Between the two end housings of a servo motor, 52 mm apart, a shell must hold the stator stack, take its 5.73 N m of reversing torque and carry off at least 42 W of heat. Measured from the front joint, the steel stack lies from 3 to 43 mm, 76.1 mm across, with a lug 3 mm wide and 1.1 mm high on its rim at 70°; spigots 2.5 mm long enter both ends, 75.47 mm across in front and 75.97 mm behind; four M4 tie screws pass at ±35.5, ±22 mm, and a key for M6 screws with 10 mm heads must pass each corner, 36 mm from both centre planes. The winding's earth wire needs an M3 screw at the rear end, the arm leaves 50 mm to each side of the axis, and the yearly need is 5,000.

Every feature outside runs straight from end to end, so the shell is a sawn length of 6063-T6 extrusion, without draft, and it conducts heat well. The section is 80 mm square with 13.5 mm notches at the corners for the key. The ridges beside the notches hold the 4.5 mm tie-screw holes, with 1.5 mm of metal left to the bore. The thinnest outer wall, in the middle of each side, is 2 mm.

The bore is 76 mm, so the stack is shrunk in with 0.1 mm of interference. The front 3 mm stay at 75.5 mm: that small step stops the stack and centres the front spigot. Aluminium grows faster than steel, by about 0.00087 mm per degree on this diameter, and the grip would be gone some 115 °C above room temperature. A groove 3.3 mm wide therefore takes the stack's lug and holds its angle. The earth screw goes into the end of a ridge that no tie screw uses.

CAD program (CadQuery, mm):

```python
"""Stator shell. A length of extrusion, bored to shrink on the stack, which stops on a small step and is keyed in a groove."""

import cadquery as cq

BODY, NOTCH, NOTCH_R, RIDGE_R = 80, 13.5, 8, 5
SHELL_AT, SHELL_L = 16, 52
TIE_X, TIE_Y, TIE_HOLE = 35.5, 22, 4.5
TIES = [(sx * TIE_X, sy * TIE_Y) for sx in (1, -1) for sy in (1, -1)]
LEAD_IN = 0.5
FRONT_SPIGOT_D = 75.5
STACK_AT = 19
STATOR_D = 76
LUG_ANGLE, LUG_W, LUG_H, LUG_PLAY = 70, 3, 1.1, 0.3  # a lug on the rim keys the stack to the shell
EARTH_X, EARTH_Y = NOTCH + RIDGE_R - BODY / 2, BODY / 2 - RIDGE_R  # the earth screw, in the end of a ridge of the shell
EARTH_TAP_DEEP = 7.5
EARTH_DRILL_DEEP = 9.5
M3_CORE = 2.5


def shell_body():
    """The 80 mm frame: a square with a rounded notch at each corner for the flange screws' key."""
    wall = BODY / 2 - NOTCH
    notch_corners = cq.selectors.BoxSelector((-wall - 1, -wall - 1, 0), (wall + 1, wall + 1, SHELL_L))
    return (
        cq.Workplane("XY")
        .rect(BODY, 2 * wall)
        .extrude(SHELL_L)
        .union(cq.Workplane("XY").rect(2 * wall, BODY).extrude(SHELL_L))
        .edges("|Z and (>X or <X or >Y or <Y)")
        .fillet(RIDGE_R)
        .edges("|Z")
        .edges(notch_corners)
        .fillet(NOTCH_R)
    )


# (diameter, z)
SHELL_BORE_CORNERS = [(FRONT_SPIGOT_D + 0.6, 0), (FRONT_SPIGOT_D, 0.3), (FRONT_SPIGOT_D, STACK_AT - SHELL_AT), (STATOR_D, STACK_AT - SHELL_AT),
                      (STATOR_D, SHELL_L - LEAD_IN), (STATOR_D + 2 * LEAD_IN, SHELL_L)]


def stack_lug(play=0.0):
    """The lug on the stack's rim or, with play, its groove in the shell"""
    return (
        cq.Workplane("XY")
        .rect(2 * (LUG_H + play), LUG_W + play)
        .extrude(SHELL_L)
        .edges("|Z")
        .fillet(0.4)
        .translate((STATOR_D / 2, 0, 0))
        .rotate((0, 0, 0), (0, 0, 1), LUG_ANGLE)
    )


bore = (
    cq.Workplane("XZ")
    .polyline([(0, 0), *[(d / 2, z) for d, z in SHELL_BORE_CORNERS], (0, SHELL_L)])
    .close()
    .revolve(360, (0, 0, 0), (0, 1, 0))
)

result = (
    shell_body()
    .cut(bore)
    .cut(stack_lug(LUG_PLAY))
    .faces(">Z")
    .workplane(origin=(0, 0, SHELL_L))
    .pushPoints(TIES)
    .hole(TIE_HOLE)
    .faces(">Z")
    .workplane(origin=(EARTH_X, EARTH_Y, SHELL_L))
    .cboreHole(M3_CORE, 3, EARTH_TAP_DEEP, EARTH_DRILL_DEEP)  # M3
)
```
